- Centre piece of a cart's control handle: it carries the hand bar and tilts 10 degrees each way about a pin.
- Datum: the pin's axis, level and across the cart. The pin is 8 mm and turns with this piece.
- Hand bar: 25 mm tube, parallel to the pin, 46 below and 27 in front.
- Fixed housing above: flat underside 21 below the pin, from 49 behind to 17 in front. The pin runs in it, across an upright slot 14.4 wide that reaches from 15 behind to 14 in front.
- Two spring plungers point forward, 13 above and 13 below the pin. In neutral their tips lie 7 behind it. The tips are 1 mm flats, and can be pressed back 2.6 before the plungers are solid.
- The housing must end the tilt.
- Wires for buttons enter the bar from this piece's side.
- Load: 500 N pull at the bar's middle.
- 50 a year.

Pin, plungers and bar must keep their places to each other under 500 N, so this is one piece, milled from 6061 bar.

A tongue 14 mm wide goes up into the slot. Its back is flat, 7 mm behind the pin, so both plungers rest on it in neutral. The pin presses into a 7.97 mm hole; the bar is bonded in a 25.05 mm bore.

From 10 mm either side of the pin the block's top slopes down by 10 degrees, so it ends flat on the housing both ways. Pulled, it lands on the housing's front 3 mm, with at most 500 x 40.6 / 13.9 = 1,460 N. At the tongue's root, 14 x 13 mm, bending stays under 30 MPa and tension under 9 MPa.

With slopes from 14 mm the housing wouldn't end the pull: the block would meet its front edge only at 10.7 degrees, where the upper plunger would be pressed 2.68 mm. The plunger is solid at 2.6, so it would stop the handle at about 10.4 degrees with some 1,300 N on its tip. At 10 degrees it is pressed 2.5 mm.

The body is 66 mm wide. A 6 mm hole from the side meets an 8 mm one that leads the wires into the bar.

CAD program (CadQuery, mm):

```python
"""Handle block. x runs across the cart, y up and z forward; the pin's axis is at y = 978, z = 225."""

from math import cos, radians, tan
import cadquery as cq

POCKET_FLOOR = 176
BLOCK_WAY = 200
HANDLE_PIVOT = (978, 225)
HANDLE_SWING = 10
BAR_AT = (932, 252)
BAR_D = 25
BLOCK_W = 66
HOUSING_Y = 957
TONGUE_W = 14
TONGUE_BACK = 7
TONGUE_FRONT = 6
BLOCK_LAND = 10  # pulled, the front slope must land behind the housing's front edge, 17 from the pin
HANDLE_PIN = (8, -36.5, 33)


def prism(corners, width):
    """Extrudes an outline through corners (y, z) or (y, z, radius) along x, centred on x = 0."""
    body = (
        cq.Workplane("YZ", origin=(-width / 2, 0, 0))
        .polyline([corner[:2] for corner in corners])
        .close()
        .extrude(width)
    )
    for y, z, *radius in corners:
        if radius:
            body = body.edges(cq.selectors.NearestToPointSelector((0, y, z))).fillet(radius[0])
    return body


def pin(plane, spot, d, length):
    return cq.Workplane(plane, origin=spot).circle(d / 2).extrude(length)


def block_top(z):
    swing = radians(HANDLE_SWING)
    return HANDLE_PIVOT[0] - (HANDLE_PIVOT[0] - HOUSING_Y) / cos(swing) - abs(z - HANDLE_PIVOT[1]) * tan(swing), z


HANDLE_PROFILE = [block_top(186), (930, 186, 8), (878, 202, 6), (878, 244, 6), (912, 278, 4), (*block_top(278), 4), *[block_top(HANDLE_PIVOT[1] + s * BLOCK_LAND) for s in (1, -1)]]


def handle_tongue():
    """The plungers bear on its flat back, above and below the pivot."""
    (y, z), root = HANDLE_PIVOT, HOUSING_Y - 12
    return [(y + 18, z - TONGUE_BACK, 1), (root, z - TONGUE_BACK), (root, z + TONGUE_FRONT), (y - 10, z + TONGUE_FRONT, 20), (y + 2, z + 9, 9), (y + 18, z + 1, 2)]


result = (
    prism(HANDLE_PROFILE, BLOCK_W)
    .union(prism(handle_tongue(), TONGUE_W))
    .cut(pin("YZ", (-BLOCK_W, *BAR_AT), BAR_D + 0.05, 2 * BLOCK_W))
    .cut(pin("YZ", (-BLOCK_W, *HANDLE_PIVOT), HANDLE_PIN[0] - 0.03, 2 * BLOCK_W))
    .cut(pin("XY", (0, BAR_AT[0], POCKET_FLOOR), 8, BAR_AT[1] - POCKET_FLOOR))
    .cut(pin("YZ", (-BLOCK_W / 2, BAR_AT[0], BLOCK_WAY), 6, BLOCK_W / 2))
)
```
